A driverless indoor vehicle has a rubber contact strip at each end that stops it on touch. The strip needs a stiff, flat backing.

Requirements, with x measured from the vehicle's centre line:

1. Carry a glued strip 386 mm long and 20 mm high over its full back.
2. Mount on a 3 mm steel sheet behind it, which has holes for M4 screws at x = −110, 0 and 110. The screws come from behind.
3. The sheet backs it only out to x = ±134.
4. Let the strip's 3 mm cable through at x = 50, where the sheet has a 7 mm hole.
5. Take 520 N anywhere, even at the tips. That is the drive's full continuous push.
6. Vehicles a year: 100, each with two ends.

The rubber strip sets the face: 386 × 20 mm. Only the thickness is open, and the tips decide it. They stand 193 − 134 = 59 mm past the sheet, so 520 N gives 30.7 N m there. At 8 mm thick the section modulus is 20 × 8² / 6 = 213 mm³, and the stress 144 MPa, well below the yield of 6061-T6. A 6 mm bar would reach 256 MPa, about at yield.

The same 8 mm takes the M4 threads. An M4 × 10 screw through the 3 mm sheet ends 1 mm short of the front, so it can't lift the glued strip.

The cable hole is 7 mm, like the sheet's, and takes a grommet.

With no other shape to make, the part is flat bar, sawn to length, drilled, tapped and anodised.

The model, in CadQuery:

```python
"""Bumper bar."""

import cadquery as cq

EDGE_HOLE = 7
BUMPER_L = 386
BUMPER_H = 20
BUMPER_T = 8
BUMPER_SCREW_XS = (-110, 0, 110)
BUMPER_WAY_X = 50


def make_bumper_bar():
    return (
        cq.Workplane("XZ")
        .rect(BUMPER_L, BUMPER_H)
        .extrude(BUMPER_T)
        .cut(
            cq.Workplane("XZ")
            .pushPoints([(x, 0) for x in BUMPER_SCREW_XS])
            .circle(4 / 2)
            .pushPoints([(BUMPER_WAY_X, 0)])
            .circle(EDGE_HOLE / 2)
            .extrude(BUMPER_T)
        )
    )


result = make_bumper_bar()
```
